Design the top of a robot's welded base, 40 a year. Datum: slewing axis and the seat's underside.

- Below: 8 mm walls, a 560 mm square with 130 mm cut off each corner, welded on.
- Above: slewing ring, spigot 536 mm, foot at height 18, twenty M16 on 507 mm; 3.8 kN m tilting.
- Its inner ring has twenty M16 screws on 393 mm, tightened from below while the column turns ±130 degrees.
- A turning drum, 606 mm inside, ends at height 23. No finger may pass under it to the gear.
- An end stop with a 60 x 32 mm neck passes through at (0, -125) and slides ±49 mm along x. In an emergency it presses on both faces with 33 kN.
- M12 x 1 switches at (±48, 75).
- Harness, 102 mm across, on the axis.
- Underneath: earth screws M6 at (±32, 165), a clip screw M5 at (-43, 125).

One 20 mm plate of S235 does it, laser-cut, with its seat milled after the base is welded, since the weld would pull a finished seat out of flat.

The outline joins the walls' octagon to a 604 mm disc. The disc ends 1 mm short of the drum's inside and 3 mm below its edge, and leaves a gap of under 4 mm, too small for a finger. A track 2 mm deep brings the ring to height 18, and its 536.1 mm rim centres the spigot. The M16 threads go through the 18 mm that remain.

The stop's slot is 158 x 33 mm: neck plus travel, with 0.5 mm of play at each side and 10 mm corner radii to ease the stress there.

Two 26 mm key holes lie 108 degrees apart on the 393 mm circle. One hole sees 260 degrees of screws as the column turns; the second covers the rest. A 120 mm hole passes the harness and a grommet. Earth and clip threads are blind, from below.

CAD program (CadQuery, mm):

```python
"""Ring seat."""

import math
import cadquery as cq

BASE_RANGE = 130
BASE_TURN = 30
BOX = 560
BOX_FLAT = 300
BOX_T = 8
BOX_BEND = 12
SEAT_T, RECESS, CABLE_WAY = 20, 2, 120
RING_SPIGOT = 536
RING_RACE = 448
RING_OUTER_CIRCLE, RING_INNER_CIRCLE, RING_BOLTS = 507, 393, 20
RING_SCREW = 16
KEY_HOLE, KEY_HOLE_ANGLES, PLUG_ANGLE = 26, (-9, 99), 9  # where a key reaches the ring's screws, as the column is turned: through the ring seat, and through the column's foot
SEAT_GAP = 1  # the ring seat runs out to the drum, so that no finger reaches the teeth
BASE_EARTH_Y = 165
BASE_EARTH_PITCH = 64
EARTH_SCREW = 6
EARTH_CLIP_LEG, EARTH_CLIP_SCREW = 11, 5  # leg: from its axis to its screw
EARTH_CLIP_AT = 40  # so far from its screws, two clips take the twist of the earth lead in the slewing ring
SWITCH_D = 12
TRIP = SWITCH_D / 2 + 1  # from a lug at the end of its range to the switch's middle: the whole face is still free
SLEW_FLAG, SLEW_SWITCH_R = (40, 20, 55), 85  # opposite the lug; it trips the base's switches, and passes inside the stop
SLEW_STOP_R = 125
SLEW_NECK = (60, 32)
SLEW_CORNER = 10
SLEW_SLIDE_PLAY = 1
SLEW_BUFFER_STROKE = 50
SLEW_BUFFER_SPARE = 1
DRUM = 610
GUARD_T = 2
LEAD_IN = 0.5
EDGE_BREAK = 0.5  # on the cut edges of plates that a hand meets
TABLE_R = DRUM / 2 - GUARD_T
PITCH = {3: 0.5, 4: 0.7, 5: 0.8, 6: 1, 8: 1.25, 10: 1.5, 12: 1.75, 16: 2, 20: 2.5}


def polar(r, angle):
    return r * math.cos(math.radians(angle)), r * math.sin(math.radians(angle))


def flank(half, hand, r, reach):
    """A point on a face of a stop that stands about +y: parallel to a lug that has come to within half degrees of +y, and reach from its middle."""
    c, s = polar(1, -hand * half)
    x, y = -hand * reach, r
    return x * c - y * s, x * s + y * c


def blind_tap(plate, spots, size, depth):
    """Cuts blind tapped holes, with their core holes, up into the plate's underside."""
    return (
        plate.copyWorkplane(cq.Workplane("XY"))
        .pushPoints(spots)
        .circle(size / 2)
        .cutBlind(depth)
        .copyWorkplane(cq.Workplane("XY"))
        .pushPoints(spots)
        .circle((size - PITCH[size]) / 2)
        .cutBlind(depth + 3 * PITCH[size])
    )


SLEW_TRAVEL = SLEW_BUFFER_STROKE - SLEW_BUFFER_SPARE
SLEW_SLOT = (SLEW_NECK[0] + 2 * SLEW_TRAVEL, SLEW_NECK[1] + SLEW_SLIDE_PLAY)
SLEW_SWITCHES = [flank(180 - BASE_RANGE, hand, SLEW_SWITCH_R, SLEW_FLAG[0] / 2 + TRIP) for hand in (1, -1)]
SEAT_KEY_HOLES = [polar(RING_INNER_CIRCLE / 2, angle) for angle in KEY_HOLE_ANGLES]
SEAT_EARTH_TAPS = [(x, BASE_EARTH_Y) for x in (-BASE_EARTH_PITCH / 2, BASE_EARTH_PITCH / 2)]
SEAT_CLIP_TAP = [(-BASE_EARTH_PITCH / 2 - EARTH_CLIP_LEG, BASE_EARTH_Y - EARTH_CLIP_AT)]
SEAT_TRACK = (RING_RACE - 8, RING_SPIGOT + 0.1)  # the machined seat, whose rim centres the ring

half, flat = BOX / 2, BOX_FLAT / 2
octagon = [(half, -flat), (half, flat), (flat, half), (-flat, half), (-half, flat), (-half, -flat), (-flat, -half), (flat, -half)]
seat = (
    cq.Workplane("XY")
    .polyline(octagon)
    .close()
    .extrude(SEAT_T)
    .edges("|Z")
    .fillet(BOX_BEND + BOX_T)
    .union(cq.Workplane("XY").circle(TABLE_R - SEAT_GAP).extrude(SEAT_T))
    .faces("<Z or >Z")
    .edges()
    .chamfer(EDGE_BREAK)
)

# a ring-shaped seat with a lead-in at its rim
inner, outer = (d / 2 for d in SEAT_TRACK)
track = (
    cq.Workplane("XZ", origin=(0, 0, SEAT_T))
    .polyline([(inner, 0), (inner, -RECESS), (outer, -RECESS), (outer, -LEAD_IN), (outer + LEAD_IN, 0)])
    .close()
    .revolve(360, (0, 0, 0), (0, 1, 0))
)
window = (
    cq.Workplane("XY", origin=(0, -SLEW_STOP_R, 0))
    .rect(*SLEW_SLOT)
    .extrude(SEAT_T)
    .edges("|Z")
    .fillet(SLEW_CORNER)
)
seat = seat.cut(track).cut(window)

top = cq.Workplane("XY", origin=(0, 0, SEAT_T))
seat = seat.copyWorkplane(top).pushPoints([(0, 0)]).hole(CABLE_WAY)
seat = seat.copyWorkplane(top).polarArray(RING_OUTER_CIRCLE / 2, PLUG_ANGLE - BASE_TURN, 360, RING_BOLTS).hole(RING_SCREW)
seat = seat.copyWorkplane(top).pushPoints(SLEW_SWITCHES).hole(SWITCH_D)
seat = seat.copyWorkplane(top).pushPoints(SEAT_KEY_HOLES).hole(KEY_HOLE)
seat = blind_tap(seat, SEAT_EARTH_TAPS, EARTH_SCREW, 11)
seat = blind_tap(seat, SEAT_CLIP_TAP, EARTH_CLIP_SCREW, 10)

result = seat
```
